A dispenser's hot tank, 15 N when full and at about 85 °C, has to stand with the underside of its floor 69 mm above a steel deck. Taking the point on the deck under the tank's axis as datum, 4 mm screw holes in the deck lie at y ±27; an 11 mm drain stub comes down from the tank's centre, and its 13 mm hose turns off sideways along x at a height of 16 mm. The tank is stainless steel 0.6 mm thick and 96 mm across, the deck should stay cool, transport shakes the assembly sideways, and one is needed for each of 60,000 dispensers a year.

A bridge bent from one strip leaves the middle free for the drain. The strip is stainless 304, 1 mm thick and 36 mm wide, so it welds to the tank's floor without a change of metal.

The top is 40 mm wide with a 20 mm hole round the stub. The legs drop 69 mm to feet that turn outward to 66 mm overall. The bridge is open along x, where the hose leaves. The feet have 2.7 mm holes, so screws from under the deck cut their own thread.

A sideways shake equal to the weight bends the legs about their thin direction. With the feet taken as hinges, each leg sees 7.5 × 69 = 518 N·mm on 6 mm³, or 86 MPa, well under the yield of about 210 MPa.

The thin legs also hold back heat: 16 W/m·K × 36 mm² / 69 mm is 0.008 W/K each, about 1 W for both at 60 K.

The model, in CadQuery:

```python
"""Tank stand."""

import cadquery as cq

PILOT = 2.7
LOW_DECK_Z = 433
HOT_Z = 502
STAND_TOP, STAND_W, STAND_D, STAND_H, STAND_SCREW_X = 40, 66, 36, HOT_Z - LOW_DECK_Z, 27
SIDES = (-1, 1)

t = 1  # sheet thickness
a, b, z = STAND_W / 2, STAND_TOP / 2, STAND_H

# Sheet section in (y, z), with sharp bends
stand = (
    cq.Workplane("YZ")
    .polyline([
        (-a, 0), (-b + t, 0), (-b + t, z - t), (b - t, z - t), (b - t, 0), (a, 0),
        (a, t), (b, t), (b, z), (-b, z), (-b, t), (-a, t),
    ])
    .close()
    .extrude(STAND_D / 2, both=True)
)

# Bends of one thickness inside, two outside
stand = (
    stand.edges("|X")
    .filter(lambda e: abs(e.Center().y) < a - t and t / 2 < e.Center().z < z - t / 2)
    .fillet(t)
)
stand = (
    stand.edges("|X")
    .filter(lambda e: abs(e.Center().y) < a - t and not t / 2 < e.Center().z < z - t / 2)
    .fillet(2 * t)
)

# Hole in the top and screw holes in the feet
stand = stand.cut(cq.Workplane("XY", origin=(0, 0, STAND_H)).circle(20 / 2).extrude(-t))
stand = stand.cut(
    cq.Workplane("XY")
    .pushPoints([(0, s * STAND_SCREW_X) for s in SIDES])
    .circle(PILOT / 2)
    .extrude(t)
)

result = stand
```
